- Joins a finger's motor and lead screw in a prosthetic hand, and guides the nut that pulls the finger.
- Datum: the finger's knuckle pivot. Distances run back from it, heights toward the palm.
- Chassis: flat seat 16 back, with an 8.6 mm bore that runs on to 12 back, at height 13. An M1.6 screw comes through it, 6.3 to the side at height -1.
- Nut: 6.96 mm diameter, at height 13. Its 7.7 mm collar must stop 32 back when the finger is open.
- Thrust bearing: 9 x 4 mm, front face 55.5 back.
- Motor: 10 x 37 mm, at height 3.4, front face 61 back. Its flat lead leaves sideways near the other end, with the plug already on.
- Gear plate: on the rear face, 61 back, with M1.6 screws 4.2 to each side at height 8.6.
- The next drive's axis is 15 mm away at the rear. A fin of the palm frame stands between the two, and leaves the motor's barrel, 12.4 mm wide, 0.4 mm at the nearest.
- Load: 450 N along the screw, toward the finger. A push on the finger's back sends about 175 N the other way, and 670 N at most, where the finger's shear pin parts.
- 4,000 a year.

Nut and motor lie parallel, so one cross-section serves the full 45 mm: two barrels side by side, with lobes for the screws. At 4,000 a year that suits an extruded profile in 6063-T6, sawn to length and then machined.

The nut runs in a 7 mm bore over 20 mm. Behind it the bore opens to 7.8 mm, and the step stops the nut's collar. A 9.1 mm counterbore takes the thrust bearing, whose ring of contact is about 16 mm²: 450 N gives 28 MPa.

In front, a thin sleeve of 8.56 mm enters the chassis and lines the drive up, while the shoulder behind it passes the thrust into the seat. A push on the finger's back pulls the drive off that seat, and the M1.6 screw lies 15.4 mm out of line with it. So the sleeve must be bonded into its bore with removable retaining compound: over some 99 mm², 175 N gives 1.8 MPa and 670 N gives 6.8 MPa. Such a compound shears at roughly 10 MPa on steel and at less on aluminium: enough for 175 N, but not surely for 670 N. Bonded samples must be pulled to 670 N before the compound is settled. The motor's barrel has a wall of 1.15 mm, which keeps clear of the palm frame's fins and the next drive. An open notch, 5 mm wide at the front end, lets the lead be laid in without threading its plug through a hole.

The model, in OpenSCAD:

```openscad
// Drive housing. An extrusion that guides the nut and holds the motor beside it

$fn = 96;
eps = 0.01;

RUN = 0.04;  // clearance of a running fit
BOSS_X = -12;
SEAT_X = -16;
NUT_Z = 13;
NUT_D = 7;
NUT_PIN_X = -3.5;
NUT_TAIL = -30;
NUT_COLLAR_D = 7.7;  // stops the nut when the finger is open
NUT_COLLAR_T = 1.5;
NUT_STOP = NUT_PIN_X + NUT_TAIL + NUT_COLLAR_T;
GEAR_MODULE = 0.4;
PINION_TEETH = 17;
WHEEL_TEETH = 31;
MOTOR_Z = NUT_Z - GEAR_MODULE * (PINION_TEETH + WHEEL_TEETH) / 2;
MOTOR_D = 10;
SLEEVE_D = 8.6;
LEAD_ANGLE = 228;
LEAD_NOTCH = [5, -24];  // width, inner end
HOUSING_END = -61;
THRUST_X = -55.5;
HOUSING_SCREW = [6.3, -1];
PLATE_SCREWS = [[4.2, 8.6], [-4.2, 8.6]];
THRUST_D = 9;
SCREW_D = 1.6;
SCREW_PITCH = 0.35;
SCREW_DEPTH = 3.8;

// Direction, from a wheel's centre, of the point where the belt leaves a for b
function contact(a, b) =
    let (run = [b.x - a.x, b.y - a.y])
    atan2(run.y, run.x) + asin((a[2] - b[2]) / norm(run)) - 90;

// The outline of a belt that runs anticlockwise round circles [x, y, r]; a negative r is a hollow.
function belt(wheels) =
    let (n = len(wheels))
    [for (i = [0 : n - 1])
        let (
            w = wheels[i],
            start = contact(wheels[(i + n - 1) % n], w),
            left = ((contact(w, wheels[(i + 1) % n]) - start) % 360 + 360) % 360,
            turn = w[2] < 0 ? left - 360 : left,
            steps = max(1, ceil(abs(turn) * $fn / 360))
        )
        for (k = [0 : steps])
            let (a = start + turn * k / steps)
            [w.x + w[2] * cos(a), w.y + w[2] * sin(a)]];

// Extrudes an end view (y, z) from x0 to x1.
module along(x0, x1) {
    translate([x0, 0, 0])
        rotate([90, 0, 90])
            linear_extrude(x1 - x0)
                children();
}

module disc(z, d) {
    translate([0, z]) circle(d = d);
}

// A chamfered pin
module rod(d, z0, z1, edge = 0.2) {
    rotate_extrude()
        polygon([
            [0, z0], [d / 2 - edge, z0], [d / 2, z0 + edge],
            [d / 2, z1 - edge], [d / 2 - edge, z1], [0, z1]
        ]);
}

// A blind tapped hole that goes up from the origin, with its pilot drill's point
module tapped_hole(d, pitch, depth) {
    pilot_d = d - pitch;
    pilot_depth = depth + 2.5 * pitch;
    rotate_extrude()
        polygon([
            [0, -eps], [d / 2, -eps], [d / 2, depth], [pilot_d / 2, depth],
            [pilot_d / 2, pilot_depth], [0, pilot_depth + 0.3 * pilot_d]
        ]);
}

// A drive seen from its end: the motor's barrel, a lobe for the fixing screw, and the nut's barrel.
module housing_outline(lobe = 1.9) {
    polygon(belt([
        [0, MOTOR_Z, 6.2],
        [HOUSING_SCREW.x, HOUSING_SCREW.y, 1.8],
        [8.2, 2.6, -2],
        [PLATE_SCREWS[0].x, PLATE_SCREWS[0].y, lobe],
        [0, NUT_Z, 5.5],
        [PLATE_SCREWS[1].x, PLATE_SCREWS[1].y, lobe]
    ]));
}

module housing_holes() {
    translate([SEAT_X, HOUSING_SCREW.x, HOUSING_SCREW.y])
        rotate([0, -90, 0])
            tapped_hole(SCREW_D, SCREW_PITCH, SCREW_DEPTH);
    for (at = PLATE_SCREWS)
        translate([HOUSING_END, at.x, at.y])
            rotate([0, 90, 0])
                tapped_hole(SCREW_D, SCREW_PITCH, SCREW_DEPTH);
}

module housing() {
    difference() {
        union() {
            along(HOUSING_END, SEAT_X) housing_outline();
            translate([0, 0, NUT_Z])
                rotate([90, 0, 90])
                    rod(SLEEVE_D - RUN, SEAT_X - 1, BOSS_X, 0.3);
        }
        along(HOUSING_END - eps, BOSS_X + eps) disc(NUT_Z, NUT_D);
        along(HOUSING_END - eps, NUT_STOP) disc(NUT_Z, NUT_COLLAR_D + 0.1);
        along(HOUSING_END - eps, THRUST_X) disc(NUT_Z, THRUST_D + 0.1);
        along(HOUSING_END - eps, SEAT_X + eps) disc(MOTOR_Z, MOTOR_D + 0.1);
        along(HOUSING_END - eps, THRUST_X)
            hull() {
                disc(MOTOR_Z, 4.4);
                disc(NUT_Z, 4.4);
            }
        along(LEAD_NOTCH[1], SEAT_X + eps)
            translate([0, MOTOR_Z])
                rotate(LEAD_ANGLE)
                    hull()
                        for (r = [2, 8])
                            translate([r, 0]) circle(d = LEAD_NOTCH[0]);
        housing_holes();
    }
}

housing();
```
